In a pneumatic toggle, this part passes the piston's push from a fork to the knee joint 50 mm above it.

- Lower joint: a 20 mm pin held in a fork whose slot is 18.4 mm wide. The slot's floor lies 17.5 mm below the pin, and the fork's rounded end has a radius of 15 mm. The part turns here on a wrapped bush, 20 x 23 x 15 mm.
- Upper joint: a 20 mm pin, parallel to the first. A second link, 18 mm thick with an eye of 16 mm radius, sits in the middle of this pin and swings through more than a right angle.
- Track rollers on the upper pin leave 25.2 mm between them.
- Load: 4.05 kN of push and 3.8 kN of pull, at every cycle. The part rocks by up to 8°.
- Greased, inside a closed housing.

Make 200 a year.

One end must fit inside a fork and the other must straddle a link, all within 25.2 mm. So the part is a 25 mm thick bar with a tongue below and a slot above. I mill it from 42CrMo4 bar bought hardened and tempered, which saves a heat treatment and its distortion.

The tongue is 18 mm thick and takes the bush in a 23 mm reamed seat. Its end radius of 14.5 mm clears the fork's floor by 3 mm, and its shoulders start 17.5 mm above the pin, clear of the fork's 15 mm radius. The upper slot is 18.4 mm wide and 25 mm deep from the pin, so the other link's eye turns freely.

That leaves cheeks 3.3 mm thick. The pull loads them most beside the pin: 3,800 N over four strips of 3.3 x 4.5 mm is about 64 MPa, which this steel bears easily. Both holes are reamed from the same side to keep them parallel.

The part in build123d (millimetres):

```python
"""Push link."""

import math
from typing import NamedTuple
from build123d import *

FAR = (0, 1, 0)
STANDING, HANGING = (Align.CENTER, Align.CENTER, Align.MIN), (Align.CENTER, Align.CENTER, Align.MAX)


def sin(a):
    return math.sin(math.radians(a))


def cos(a):
    return math.cos(math.radians(a))


def tan(a):
    return math.tan(math.radians(a))


def polar(r, a, centre=(0, 0)):
    return centre[0] + r * cos(a), centre[1] + r * sin(a)


class Thread(NamedTuple):
    d: float
    pitch: float
    core: float


DRILL_POINT = 118
LEAD = 0.4
REAM_ROOM = 0.7
SLIP = 0.02


class Holes(NamedTuple):
    """Like holes: their mouths, the way in, size and depth; kind is drill, flat (square floor), tap, ream or bore."""
    at: list
    way: tuple
    d: float
    depth: float
    kind: str = "drill"
    through: bool = False
    seat: tuple = None  # counterbore: diameter, depth
    thread: Thread = None
    lead: float = 0  # chamfer at the mouth
    pilot: tuple = None  # the hole under a tap or reamer: diameter, depth


def reamed(at, way, d, depth, through=False, lead=LEAD, core_depth=None, allowance=0.2):
    core = round(d - allowance, 1) if d < 13 else round(d) - 0.5
    return Holes(at, way, d, depth, "ream", through, lead=lead, pilot=(core, depth if through else core_depth or depth + REAM_ROOM))


def pair(x, y, z):
    return [(x, -y, z), (x, y, z)]


PUSH_LINK = 50
TONGUE_HALF, FORK_GAP, FORK_HALF = 9, 9.2, 12.5
PIN_D = 20
PIN_BUSH = (23, 15)
KNUCKLE_R = 14.5
KNUCKLE_ROOM = 17.5
KNEE_SLOT = 25
PUSH_LINK_HOLES = {
    "bush seat": reamed([(0, -TONGUE_HALF, 0)], FAR, PIN_BUSH[0], 2 * TONGUE_HALF, through=True),
    "knee pin": reamed([(0, -FORK_HALF, PUSH_LINK)], FAR, PIN_D + SLIP, 2 * FORK_HALF, through=True),
}


def outline(*corners):
    """A closed outline through corners (u, v) or (u, v, radius)."""
    with BuildSketch() as shape:
        Polygon(*[c[:2] for c in corners], align=None)
        for u, v, radius in (c for c in corners if len(c) == 3):
            fillet(shape.vertices().sort_by_distance((u, v, 0))[0], radius)
    return shape.sketch


def lever(r0, r1, length, angle):
    """Two eyes joined by their tangents: r0 at the origin, r1 a length away at that angle."""
    lean = math.degrees(math.acos((r0 - r1) / length))
    eye = polar(length, angle)
    with BuildSketch() as shape:
        with BuildLine():
            big = ThreePointArc(polar(r0, angle + lean), polar(r0, angle + 180), polar(r0, angle - lean))
            small = ThreePointArc(polar(r1, angle - lean, eye), polar(r1, angle, eye), polar(r1, angle + lean, eye))
            Line(big @ 1, small @ 0)
            Line(small @ 1, big @ 0)
        make_face()
    return shape.sketch


def spun(*profile):
    """A solid of revolution about z from a profile of (radius, z) or (radius, z, fillet)."""
    shape = outline(*profile)
    with BuildPart() as part:
        with BuildSketch(Plane.XZ):
            add(shape)
        revolve(axis=Axis.Z)
    return part.part


def hole_shape(h):
    r, seat_r, seat_z = h.d / 2, h.seat[0] / 2 if h.seat else 0, -h.seat[1] if h.seat else 0
    wall = [(seat_r, 0), (seat_r, seat_z)] if h.seat else []
    wall += [(r + h.lead, seat_z), (r, seat_z - h.lead)] if h.lead else [(r, seat_z)]
    depth = h.depth + h.through * 0.2
    if depth > h.lead - seat_z:
        wall.append((r, -depth))
    if h.pilot and not h.through:
        r, depth = h.pilot[0] / 2, h.pilot[1]
        wall += [(r, -h.depth), (r, -depth)]
    pointed = not h.through and (h.kind in ("drill", "tap") or h.kind == "ream" and depth > h.depth + 1)
    return spun((0, 0), *wall, (0, -depth - pointed * r / tan(DRILL_POINT / 2)))


def facing(point, way):
    """The place of a screw, plug or pin at that point, whose -z runs along way."""
    return Plane(point, z_dir=-Vector(way)).location


def drill(holes):
    for h in holes.values():
        shape = hole_shape(h)
        with Locations(*[facing(p, h.way) for p in h.at]):
            add(shape, mode=Mode.SUBTRACT)


holes = PUSH_LINK_HOLES

with BuildPart() as part:
    with BuildSketch(Plane.XZ):
        add(lever(KNUCKLE_R, KNUCKLE_R, PUSH_LINK, 90))
    extrude(amount=FORK_HALF, both=True)
    with Locations(*pair(0, TONGUE_HALF + FORK_HALF / 2, KNUCKLE_ROOM)):  # the tongue
        Box(PUSH_LINK, FORK_HALF, PUSH_LINK, align=HANGING, mode=Mode.SUBTRACT)
    with Locations((0, 0, PUSH_LINK - KNEE_SLOT)):  # the upper slot, in which the second link swings
        Box(PUSH_LINK, 2 * FORK_GAP, PUSH_LINK, align=STANDING, mode=Mode.SUBTRACT)
    drill(holes)

result = part.part
```
